The earthed metal cover of a power supply passes close over parts at mains voltage and needs insulation on its inside. Positions in mm: x from the case's left side, y from its front, z from its underside.
- The cover's lowest inner faces, three pressed label seats, are at z 38.9. The largest spans x 4 to 58, y 33 to 173.
- The tallest live part reaches z 37.1.
- Side insulation stands at x 3 and x 77, from y 35.5 to 182, up to z 37.5. Together the two must enclose the live parts.
- It has to stay on the cover when the cover is handled and lowered.
- Air up to 60 °C; flame class V-0.
- Quantity: 200,000 a year.

Only 1.8 mm separates the tallest live part from the cover, so the insulation is a thin film: polycarbonate of flame class V0, 0.3 mm thick. That leaves 1.5 mm of air beneath it, and 1.1 mm over the side insulation, so the cover closes without rubbing.

In plan it is 74 × 146.5 mm, the same outline as the side insulation, so the two together leave no bare steel over the live parts. It is glued to the pressed seats and goes down with the cover as one piece.

The shape is a plain rectangle with 2 mm corners, which a steel-rule die cuts in one stroke. The rounded corners are less likely to lift than sharp ones.

CAD program (OpenSCAD, mm):

```openscad
// Cover liner. Film stuck under the cover.
//
// The origin is the middle of the film's lower face, which lies at x 40, y 108.75, z 38.6 in the case.
// The upper face is glued to the cover.

$fn = 96;

PCB_FRONT = 36;
FILM = 0.3;
LINER_X = [3, 77];
LINER_Y = [PCB_FRONT - 0.5, 182];
CORNER_R = 2;

linear_extrude(FILM)
    offset(r = CORNER_R)
        offset(delta = -CORNER_R)
            square([LINER_X[1] - LINER_X[0], LINER_Y[1] - LINER_Y[0]], center = true);
```
